- Needed: 20 a year, for the rear end of a sealed can that holds a motor and its electronics.
- Users open it by hand to reach the circuit board, after taking out its screws.
- Datum: the can's end face and axis, y up.
- Can: 70 mm outside, 66 mm bore, with a 67.5 mm mouth 6.2 mm deep and a 2 mm taper behind it. Three radial M3 clearance holes lie 4 mm in, at 90, 210 and 330 degrees. The seal is an O-ring 62 x 2.
- A cable gland M12 x 1.5 with 7 mm of thread enters on the axis.
- A cable horn stands on the outside, held at (±8, 19) by M3 screws that reach 7 mm in. A sling on it may carry the whole dry weight, 15 N.
- Inside, the cable's cores need a space 50 mm across and 6 mm deep to loop in. Plugs on the board begin 18 mm from the datum.
- Water to 5 m, chlorinated.

At 5 m the water presses the cap inward with 0.049 x 3,421 mm2 = 168 N, which its shoulder passes to the can. The screws keep it from coming out or turning. Acetal takes up little water and is turned in two chuckings. Chlorine slowly attacks it, so the cap must be rinsed in fresh water after use, and replaced once its surface chalks or cracks.

The rim is 76 mm across, 3 mm proud of the can all round, so fingers can pull against the O-ring's grip. The plug is 14 mm long, short of the board's plugs.

A 56 mm hollow, 7 mm deep, gives the cores room to loop and leaves 3.4 mm of wall under the O-ring groove. The floor outside the central well is 12 mm thick. That keeps the radial and horn screw holes blind, so no leak path opens. In the middle a 32 mm well thins the floor to 7 mm, the length of the gland's thread.

The part in CadQuery (millimetres):

```python
"""Rear cap."""

import cadquery as cq

PLUG_L, PLUG_D, STEP_L, STEP_D = 14, 65.85, 6, 67.35  # a cap's plug, and its step that fills the mouth
CAN_SCREW_IN, CAN_SCREW_ANGLES = 4, (90, 210, 330)  # the screws lie outside the seal
GROOVE_IN = 8.5
GROOVE_W = 2.8
GROOVE_D = 62.9
LID_D, LID_T, LID_HOLLOW, LID_FLOOR = 76, 5, 56, 12  # the rim stands proud for the fingers to pull on; the floor keeps the screw holes blind
WELL_D, WELL_FLOOR = 32, 7  # between those holes the floor is only as thick as the gland's thread is long
CAP_TAPPED, CAN_TAPPED = 8, 10  # depths of the M3 threads
GLAND_D = 12
HORN_SCREWS = [(-8, 19), (8, 19)]
CAP_CHAMFER, LEAD_IN = 1.5, 0.6


def turned(*profile):
    """A round piece, from the corners (radius, z) of its half section."""
    return cq.Workplane("XZ").polyline(profile).close().revolve(360, (0, 0, 0), (0, 1, 0))


def plug_profile():
    """The part of a cap that enters the can, from its shoulder at z = 0 toward -z, with its step, the O-ring's groove and a lead-in."""
    r, floor = PLUG_D / 2, GROOVE_D / 2
    return [(STEP_D / 2, 0), (STEP_D / 2, (STEP_D - PLUG_D) / 2 - STEP_L), (r, -STEP_L), (r, -GROOVE_IN), (floor, -GROOVE_IN), (floor, -GROOVE_IN - GROOVE_W), (r, -GROOVE_IN - GROOVE_W), (r, 1 - PLUG_L), (r - LEAD_IN, -PLUG_L)]


r = LID_D / 2
cap = turned((GLAND_D / 2, LID_T), (r - CAP_CHAMFER, LID_T), (r, LID_T - CAP_CHAMFER), (r, 0.5), (r - 0.5, 0), *plug_profile(), (LID_HOLLOW / 2, -PLUG_L),
             (LID_HOLLOW / 2, LID_T - LID_FLOOR), (WELL_D / 2, LID_T - LID_FLOOR), (WELL_D / 2, LID_T - WELL_FLOOR), (GLAND_D / 2, LID_T - WELL_FLOOR))
cap = cap.faces(">Z").workplane().pushPoints(HORN_SCREWS).hole(3, CAP_TAPPED + 1)

plug_screw = cq.Workplane("YZ", origin=(STEP_D / 2, 0, -CAN_SCREW_IN)).circle(1.5).extrude(-(CAN_TAPPED + 1))
for a in CAN_SCREW_ANGLES:
    cap = cap.cut(plug_screw.rotate((0, 0, 0), (0, 0, 1), a))

result = cap
```
